The tilting joint of a robot's wrist is driven through a gear train, and this is its first gear. It goes on a servo motor with a plain shaft, 24 mm thick and 44 mm long from the flange face. A spigot takes up the first 8 mm. The next gear in the train has 66 teeth of module 2 and 20°, thinned by 0.1 mm. It lies from 22 to 42 mm ahead of the flange, with its axis 91 mm away. The motor slides in with your gear on it, through a 95 mm bore, and a cover closes the space 55 mm ahead of the flange. Expect 30 Nm at most, 3,300 rpm in short bursts, constant reversing and an oil bath. The yearly number is 1,500.

With the axes 91 mm apart, 25 teeth of module 2 mesh with the 66. The gear is then 54 mm across and slips through the motor's bore.

A plain ring is enough, since the mating teeth lie over the shaft itself. It is 24 mm wide and ends flush with the shaft, and it covers the other gear's 20 mm with 2 mm to spare on each side. The bore is 0.03 mm under size and the ring is shrunk on. At a friction of 0.12 that holds about 240 Nm, eight times the motor's peak, so no keyway weakens the 10.5 mm of steel under the teeth.

The material is 16MnCr5, turned, hobbed and case-hardened against wear, with a ground bore. The flanks are left as hardened, and the teeth are thinned by 0.1 mm to give them play.

The model, in FreeCAD:

```python
"""Pinion 5. z = 0 is its end nearest the motor, 20 mm ahead of the flange face, and z runs away from the motor."""

import math
import FreeCAD as App
import Part
from FreeCAD import Vector

SHRINK_FITS = {24: 0.03}  # by diameter
SHAFT = 24
MODULE, TEETH, WIDTH, SHIFT, BACKLASH = 2, 25, 24, 0, 0.1
EDGE = 0.5
TIP = MODULE * (TEETH / 2 + 1 + SHIFT)


def polar(r, angle):
    return Vector(r * math.cos(math.radians(angle)), r * math.sin(math.radians(angle)), 0)


def involute(angle):
    return math.tan(angle) - angle


def toothed_face():
    """The section of the teeth, reaching past the tips: involutes of 20 degrees, with a tooth on +x."""
    pressure, pitch_r = math.radians(20), MODULE * TEETH / 2
    base_r, root_r, top = pitch_r * math.cos(pressure), TIP - 2.25 * MODULE, TIP + 0.1 * MODULE
    thick = MODULE * (math.pi / 2 + 2 * SHIFT * math.tan(pressure)) - BACKLASH

    def half(r):
        return math.degrees(thick / 2 / pitch_r + involute(pressure) - involute(math.acos(min(base_r / r, 1))))

    radii = [root_r + (top - root_r) * k / 4 for k in range(5)]
    edges, step = [], 360 / TEETH
    for k in range(TEETH):
        rise = [polar(r, k * step - half(r)) for r in radii]
        fall = [polar(r, k * step + half(r)) for r in radii]
        rise_curve, fall_curve = Part.BSplineCurve(), Part.BSplineCurve()
        rise_curve.interpolate(rise)
        fall_curve.interpolate(fall[::-1])
        edges += [
            rise_curve.toShape(),
            Part.LineSegment(rise[-1], fall[-1]).toShape(),
            fall_curve.toShape(),
            Part.LineSegment(fall[0], polar(root_r, (k + 1) * step - half(root_r))).toShape(),
        ]
    return Part.Face(Part.Wire(edges))


def shrunk(d):
    return (d - SHRINK_FITS[d]) / 2


# A sleeve with all its round edges chamfered
blank = Part.makeCylinder(TIP, WIDTH).cut(Part.makeCylinder(shrunk(SHAFT), WIDTH))
blank = blank.makeChamfer(EDGE, [e for e in blank.Edges if isinstance(e.Curve, Part.Circle)])
# Half a turn puts the seam in a tooth gap, so that every tip stays whole
blank = blank.rotated(Vector(0, 0, 0), Vector(0, 0, 1), 180)

teeth = toothed_face().translated(Vector(0, 0, -1)).extrude(Vector(0, 0, WIDTH + 2))

result = blank.common(teeth)
Part.show(result)
```
